This is the fixed foot of a robot arm, between its pedestal and its turning turret. Datum: the turning axis and the underside.

- Pedestal, 370 mm square: four M16 bolts on a 276 mm square; two 12 mm dowels, 13 mm high, at (100, −148) and (−100, 148).
- Reducer output: 140 mm diameter, face at height 34; six M14 screws in two rows 88 mm apart, pitch 28; one 10 mm pin at radius 54.5. An O-ring of 2 mm cord, 129 mm across its middle, lies round them all; flange sealant keeps the grease out of the screws' and the pin's holes.
- Four 20 mm cable sleeves roll round a turret hub of 100 mm radius, between heights 16 and 157. They enter from behind.
- Turret skirt: radius 144.5 to 148.5, down to height 145.
- Stop pin with 35 mm sleeve at radius 187, tip at height 138; stops the turret just past ±170°, at about 33 kN.
- Connector panel behind, 274 x 129 mm, at 325 mm, with eight M5 screws.
- Harness plate inside the box, at 178 mm, which holds the sleeves' glands: two M5 screws at height 38, 98.5 mm to either side.
- Sheet shelf under the sleeves' upper runs, at height 133: three M4 screws at radius 145, one straight behind and one 34° to either side.
- Earth lead in the box: one M6 screw.
- A 6 mm gauge pin sets the turret's zero, straight behind at radius 230.
- Peak torque 1,029 N·m.
- Reducer grease drains with the base bolted down.
- 400 a year.

One piece has to be a stiff reducer seat, a cable drum and a connector box. I cast it in ductile iron, in sand round two cores, and machine only the joint faces, seats and holes. The flange runs back to 175 mm, into the box's wall. A square one, ending at 165 mm, would stop 3 mm short of the box on either side of the neck, and sand that thin and 20 mm deep breaks away in the mould.

The drum is 320 mm across with a wall of about 7 mm, which leaves the sleeves their ring of room outside the hub. An 11 mm deck carries them and thickens to a central boss for the reducer. The seat centres the reducer and one pin clocks it. The screws' friction carries the torque: 6 x 85 kN (estimated) x 0.1 x 49 mm = 2,500 N·m.

One pedestal dowel enters a round hole and the other a slot pointing at it, since two round holes would bind on any error in spacing. A block on the box's roof, reaching out to 208 mm, meets the stop pin. Grease leaves by a slanted well and a drilled rib under the deck, to a plug in the flange's edge.

The model, in build123d:

```python
"""Base."""

import math
from functools import cache
from typing import NamedTuple
from build123d import *

PITCH = {3: 0.5, 4: 0.7, 5: 0.8, 6: 1, 8: 1.25, 10: 1.5, 12: 1.75, 14: 2, 16: 2, 25: 1.5, 32: 1.5}  # M25 and M32 are the cable glands' fine threads
TAP_DRILL = {3: 2.5, 4: 3.3, 5: 4.2, 6: 5, 8: 6.8, 10: 8.5, 12: 10.2, 14: 12, 16: 14, 25: 23.5}
CLEAR = {3: 3.4, 4: 4.5, 5: 5.5, 6: 6.6, 8: 9, 10: 11, 12: 13.5, 14: 15.5, 16: 18, 25: 25.5, 32: 32.5}
ZERO_PIN = 6
FACE_GROOVE = (2.5, 1.6)
DRILL_POINT = 140
LEAD_IN = 0.5
BASE_W, BASE_T, BASE_GRID = 330, 20, 276
BASE_BACK = 175  # the flange runs back into the box's wall, and leaves no thin sand between them
DRUM_R, DRUM_H, DRUM_WALL = 160, 149, 7
NECK_W, BOX_W, BOX_H, BOX_Y, BOX_WALL = 210, 280, 135, (168, 325), 8
DECK_Z, DECK_DISH, J1_FACE = (5, 16), (75, 95, 12), 34  # the deck; the dish under it: radii, height; the reducer's output face
J1_ROW_TURN = 90  # the carrier's bolts leave the way free for the grease
WELL_X, WELL_SLANT = -51, 50  # J1's grease leaves by a well that slants under the carrier's O-ring
DRAIN_Z, DRAIN_RIB, DRAIN_FACE, DRAIN_L = 8, 18, 1.5 - BASE_W / 2, 83  # and through a rib, to a plug in the flange's edge
BASE_DOWELS, BASE_DOWEL_D, BASE_DOWEL_DEPTH = [(100, -148), (-100, 148)], 12, 14
DOWEL_SLOT_PLAY, DOWEL_SLOT_TRAVEL = 0.05, 2  # the second dowel enters a slot, ISO 286 E8 wide, that points at the first
STOP_Z = (138, 180)
STOP_BLOCK, ZERO_R = (22, 208), 230  # width, end; J1's zero holes
NECK_Y = BOX_Y[0] + BOX_WALL + 2
NECK_SCREW_X = 98.5
LANES = (112, 133)
LOOP_Z = 38
SHELF_Z = 133
SHELF_SCREW_R = 145
SHELF_LEDGE = (138, 120, 38)  # cast in the drum: from this radius, from z, degrees each way
BASE_EARTH, EARTH_BOSS, EARTH_RIB = (71, 296, 30), (18, 20), 17  # on the box's floor; its boss: width, length; the top of the rib that feeds it


class Cycloid(NamedTuple):
    """A two-stage cycloidal reducer; z runs from its output face to the motor."""
    flange: float
    circle: float
    screw: int
    nose: float
    tail: float
    carrier: float
    bolt: int
    rows: tuple  # the two rows of three bolts: from the axis, pitch
    hub: tuple  # input gear: hub, stem
    seal: tuple
    dowel: int


MAIN = Cycloid(190, 175, 8, 160, 140, 140, 14, (44, 28), (40, 24), (40, 58, 8), 10)  # size 40 E
PILOT = 5
DOWEL_TURN = 65
HUB_R = 100
WAYS = {"+X": (1, 0, 0), "-X": (-1, 0, 0), "+Y": (0, 1, 0), "-Y": (0, -1, 0), "+Z": (0, 0, 1), "-Z": (0, 0, -1),
        "/X": (math.sin(math.radians(WELL_SLANT)), 0, math.cos(math.radians(WELL_SLANT)))}
CUT = Mode.SUBTRACT


def facing(way, at=(0, 0, 0)):
    return Plane(at, x_dir=(0, 1, 0) if way[1] == "X" else (1, 0, 0), z_dir=WAYS[way])


def polar(r, degrees):
    return r * math.cos(math.radians(degrees)), r * math.sin(math.radians(degrees))


def bolt_circle(d, count, first=0):
    return [polar(d / 2, first + 360 * k / count) for k in range(count)]


def square(w, h=None):
    return [(x * w / 2, y * (h or w) / 2) for x, y in ((1, 1), (-1, 1), (-1, -1), (1, -1))]


def spots(axis, level, points, about=(0, 0)):
    """Points in a plane across an axis; their two numbers are the other two axes, in the order x, y, z."""
    k = "XYZ".index(axis[-1])
    return [(*p[:k], level, *p[k:]) for p in ((u + about[0], v + about[1]) for u, v in points)]


def outline(corners):
    """A face from its corners: (x, y), or (x, y, radius)."""
    face = Face(Wire.make_polygon([c[:2] for c in corners]))
    for x, y, *radius in corners:
        if radius:
            face = face.fillet_2d(radius[0], [min(face.vertices(), key=lambda v: math.dist((v.X, v.Y), (x, y)))])
    return face


def oblong(x0, x1, y0, y1, r=0):
    return outline([(x, y, r) if r else (x, y) for x, y in ((x0, y0), (x1, y0), (x1, y1), (x0, y1))])


def sector(r0, r1, start, end, corner=0):
    """A piece of a ring, between two angles."""
    arcs = [Edge.make_three_point_arc(*(polar(r, a) for a in (start, (start + end) / 2, end))) for r in (r0, r1)]
    face = Face(Wire([*arcs, *(Edge.make_line(polar(r0, a), polar(r1, a)) for a in (start, end))]))
    return face.fillet_2d(corner, face.vertices()) if corner else face


def wrap(circles, inset=0):
    """The face inside a band laid anticlockwise round circles (x, y, r); it passes inside those with a negative r."""
    circles = [(x, y, r - inset) for x, y, r in circles]
    pairs = list(zip(circles, circles[1:] + circles[:1]))
    normals = [math.degrees(math.atan2(b[1] - a[1], b[0] - a[0]) - math.acos((a[2] - b[2]) / math.dist(a[:2], b[:2]))) for a, b in pairs]
    on = lambda c, angle: Vector(c[:2]) + Vector(polar(c[2], angle))
    edges = []
    for (a, b), before, after in zip(pairs, normals[-1:] + normals, normals):
        turn = (after - before) % 360 - (360 if a[2] < 0 else 0)
        edges += [Edge.make_three_point_arc(on(a, before), on(a, before + turn / 2), on(a, after)), Edge.make_line(on(a, after), on(b, after))]
    return Face(Wire(edges))


def prism(face, axis, start, end, mode=Mode.ADD, draft=0):
    """Extrudes a face along an axis from start to end."""
    plane = {"X": Plane.YZ.offset(start), "Y": Plane.XZ.offset(-start), "Z": Plane.XY.offset(start)}[axis]
    way = Vector(WAYS["+" + axis]) * math.copysign(1, end - start)
    face = plane * face
    return extrude(face if face.normal_at().dot(way) > 0 else -face, abs(end - start), taper=draft, mode=mode)


def spin(points, at=Plane.XY, mode=Mode.ADD):
    """Revolves corners (r, z) or (r, z, radius) about a plane's normal."""
    return revolve(at.location * (Plane.XZ * outline(points)), Axis(at.origin, at.z_dir), mode=mode)


def rim(part, axis, end):
    """The edges of a part at its low (0) or high (-1) end."""
    return part.edges().group_by({"X": Axis.X, "Y": Axis.Y, "Z": Axis.Z}[axis])[end]


class Cut(NamedTuple):
    """Like holes, cut from one side. kind: tap, drill, ream, pocket (flat floor), seat (a pocket that fits), groove (for an O-ring) or slot."""
    name: str
    kind: str
    way: str
    spots: list
    d: float
    depth: float
    above: float = 0  # metal that stands over the mouth
    beyond: float = 1  # the drill goes this much deeper than the reamer
    run: tuple = ()  # from a slot's one end to its other

    @property
    def drilled(self):
        """How deep the drill's full diameter goes."""
        return self.depth + (2 * PITCH[self.d] if self.kind == "tap" else self.beyond if self.kind == "ream" else 0)

    def profile(self):
        r, top = self.d / 2, self.above + 0.01
        if self.kind == "groove":
            return [(r + side * FACE_GROOVE[0] / 2, z) for side, z in ((-1, top), (1, top), (1, -self.depth), (-1, -self.depth))]
        if self.kind in ("pocket", "seat"):
            mouth = [(r + LEAD_IN, top), (r + LEAD_IN, 0), (r, -LEAD_IN)] if self.kind == "seat" else [(r, top)]
            return [(0, top), *mouth, (r, -self.depth), (0, -self.depth)]
        core = TAP_DRILL[self.d] / 2 if self.kind == "tap" else r - 0.1 if self.kind == "ream" and self.beyond else r
        point = core / math.tan(math.radians(DRILL_POINT / 2))
        step = [(r, -self.depth), (core, -self.depth)] if core < r else []
        return [(0, top), (r, top), *step, (core, -self.drilled), (0, -self.drilled - point)]

    def places(self, lift=0):
        return [facing(self.way, spot).offset(lift).location for spot in self.spots]


def cuts(*features):
    return {f[0]: Cut(*f) for f in features}


def machine(features):
    """Cuts holes, pockets and seats from the part that is being built."""
    for feature in features.values():
        if feature.kind == "slot":
            end = tuple(facing(feature.way).to_local_coords(Vector(feature.run)))[:2]
            tool = prism(wrap([(0, 0, feature.d / 2), (*end, feature.d / 2)]), "Z", feature.above + 0.01, -feature.depth, Mode.PRIVATE)
        else:
            tool = spin(feature.profile(), mode=Mode.PRIVATE)
        add([tool.moved(place) for place in feature.places()], mode=CUT, clean=False)


def carrier_bolts(unit, turn=0):
    rows = [(side * unit.rows[0], k * unit.rows[1]) for side in (1, -1) for k in (-1, 0, 1)]
    return [tuple(Vector(p).rotate(Axis.Z, turn))[:2] for p in rows]


def carrier_dowels(unit, turn=0, count=1):
    """The seat centres a carrier, one diamond pin clocks it, and the bolts' grip carries its torque."""
    return bolt_circle(round(0.78 * unit.carrier), count, DOWEL_TURN + turn)


def face_seal(unit):
    """The middle diameter of the O-ring round the carrier's bolts."""
    return round(0.92 * unit.carrier)


PANEL_SCREWS = [(x, BOX_H / 2 + z) for x in (-129, -18, 71, 129) for z in (-56, 56)]
NECK_SCREWS = [(side * NECK_SCREW_X, LOOP_Z) for side in (1, -1)]
SHELF_SCREWS = [polar(SHELF_SCREW_R, 90 + k * (SHELF_LEDGE[2] - 4)) for k in (-1, 0, 1)]
DOWEL_SLOT_RUN = (Vector(BASE_DOWELS[0]) - Vector(BASE_DOWELS[1])).normalized() * DOWEL_SLOT_TRAVEL
BASE_CUTS = cuts(
    ("drains", "drill", "-Z", spots("Z", DECK_Z[0], bolt_circle(sum(LANES), 2, 90)), 6.6, 14),
    ("reducer seat", "seat", "+Z", [(0, 0, J1_FACE + PILOT)], MAIN.carrier, PILOT),
    ("seal groove", "groove", "+Z", [(0, 0, J1_FACE)], face_seal(MAIN), FACE_GROOVE[1]),
    ("bolt faces", "pocket", "+Z", spots("Z", BASE_T, square(BASE_GRID)), 32, 2),
    ("bolt holes", "drill", "-Z", spots("Z", 0, square(BASE_GRID)), CLEAR[16], BASE_T + 1),
    ("dowel hole", "ream", "-Z", spots("Z", 0, BASE_DOWELS[:1]), BASE_DOWEL_D, BASE_DOWEL_DEPTH),
    ("dowel slot", "slot", "-Z", [Vector(BASE_DOWELS[1]) - DOWEL_SLOT_RUN / 2], BASE_DOWEL_D + DOWEL_SLOT_PLAY, BASE_DOWEL_DEPTH, 0, 0, DOWEL_SLOT_RUN),
    ("carrier counterbores", "pocket", "-Z", spots("Z", DECK_DISH[2], carrier_bolts(MAIN, J1_ROW_TURN)), 23, 4.5),
    ("carrier holes", "drill", "-Z", spots("Z", DECK_DISH[2] + 4.5, carrier_bolts(MAIN, J1_ROW_TURN)), CLEAR[MAIN.bolt], 20),
    ("carrier dowel holes", "ream", "-Z", spots("Z", DECK_DISH[2], carrier_dowels(MAIN, J1_ROW_TURN)), MAIN.dowel, J1_FACE - DECK_DISH[2] + 1),
    ("grease well", "drill", "/X", [(WELL_X, 0, J1_FACE)], 8, 40, 6),
    ("drain face", "slot", "-Z", [(DRAIN_FACE - 10, -DRAIN_RIB / 2, 0)], 20, BASE_T + 0.5, 0, 0, (0, DRAIN_RIB, 0)),
    ("grease way", "drill", "-X", [(DRAIN_FACE, 0, DRAIN_Z)], TAP_DRILL[10], DRAIN_L),
    ("grease drain", "tap", "-X", [(DRAIN_FACE, 0, DRAIN_Z)], 10, 11),
    ("shelf threads", "tap", "+Z", spots("Z", SHELF_Z, SHELF_SCREWS), 4, 8),
    ("earth face", "pocket", "+Y", [Vector(BASE_EARTH) + (0, 1, 0)], EARTH_BOSS[0] + 2, 1),
    ("earth thread", "tap", "+Y", [BASE_EARTH], 6, 12),
    ("zero hole", "ream", "+Z", [(0, ZERO_R, DRUM_H)], ZERO_PIN, 12),
    ("plate threads", "tap", "+Y", spots("Y", NECK_Y, NECK_SCREWS), 5, 11),
    ("panel threads", "tap", "+Y", spots("Y", BOX_Y[1], PANEL_SCREWS), 5, 10))


@cache
def base_skin():
    with BuildPart() as base:
        prism(oblong(-BASE_W / 2, BASE_W / 2, -BASE_W / 2, BASE_BACK, 12), "Z", 0, BASE_T, draft=2)
        fillet(rim(base, "Z", -1), 3)
        spin([(0, 10), (DRUM_R + 0.2, 10), (DRUM_R - 2.5, DRUM_H, 3), (0, DRUM_H)])
        with BuildPart():
            prism(oblong(-BOX_W / 2, BOX_W / 2, BOX_Y[0], BOX_Y[1] + 30, 10), "Z", 0, BOX_H, draft=1.2)
            fillet(edges().group_by(Axis.Z)[-1], 5)
            split(bisect_by=facing("-Y", (0, BOX_Y[1], 0)))
        prism(oblong(-NECK_W / 2, NECK_W / 2, 90, BOX_Y[0] + 20), "Z", 0, BOX_H - 6, draft=1.2)
        width, end = STOP_BLOCK
        prism(oblong(-width / 2 - 2, width / 2 + 2, DRUM_R - 8, ZERO_R + 15, 4), "Z", BOX_H - 7, STOP_Z[0] - 2, draft=2)
        prism(oblong(-width / 2 - 0.3, width / 2 + 0.3, DRUM_R - 7, end, 3), "Z", BOX_H - 1, DRUM_H - 1, draft=1)
        prism(oblong(-11, 11, ZERO_R - 13, ZERO_R + 13, 4), "Z", BOX_H - 1, DRUM_H, draft=3)  # J1's zero pad
    return base.part


@cache
def base_rooms():
    inner, half = DRUM_R - DRUM_WALL - 1, BOX_W / 2 - BOX_WALL - 1
    boss = MAIN.carrier / 2 + 8
    with BuildPart() as inside:
        spin([(0, J1_FACE + PILOT), (boss, J1_FACE + PILOT), (boss + 3, DECK_Z[1] + 8, 4), (HUB_R - 1, DECK_Z[1]), (inner + 1, DECK_Z[1], 6), (inner - 1, DRUM_H + 1), (0, DRUM_H + 1)])
        prism(oblong(-NECK_W / 2 + 12, NECK_W / 2 - 12, DECK_Z[1], SHELF_LEDGE[1], 8), "Y", 105, BOX_Y[0] + 20)
        prism(sector(SHELF_LEDGE[0], DRUM_R, 90 - SHELF_LEDGE[2], 90 + SHELF_LEDGE[2], 4), "Z", SHELF_LEDGE[1], SHELF_Z, CUT)
        with BuildPart() as box:
            prism(oblong(-half, half, BOX_WALL, BOX_H - BOX_WALL, 8), "Y", NECK_Y, BOX_Y[1] - 15)
            fillet(rim(box, "Y", 0) + rim(box, "Y", -1), 4)
        prism(oblong(-half + 10, half - 10, 20, BOX_H - 20, 6), "Y", BOX_Y[1] - 16, BOX_Y[1] + 1)
        (x, y, z), (width, length) = BASE_EARTH, EARTH_BOSS
        prism(oblong(x - width / 2, x + width / 2, -4, z + width / 2, width / 2 - 1), "Y", y + 1 - length, y + 1, CUT)
        prism(oblong(x - width / 2, x + width / 2, 0, EARTH_RIB), "Y", y, BOX_Y[1], CUT)
    with BuildPart() as below:
        spin([(0, -1), (147, -1), (145, DECK_Z[0], 3), (DECK_DISH[1], DECK_Z[0]), (DECK_DISH[0], DECK_DISH[2]), (0, DECK_DISH[2])])
        prism(oblong(-DRUM_R, WELL_X - 6, -DRAIN_RIB / 2, DRAIN_RIB / 2, 8), "Z", -2, DECK_Z[1], CUT)
    return inside.part, below.part


skin = base_skin()
rooms = base_rooms()
features = BASE_CUTS

with BuildPart() as piece:
    add(skin)
    for room in rooms:
        add(room, mode=CUT, clean=False)
    machine(features)

result = piece.part
```
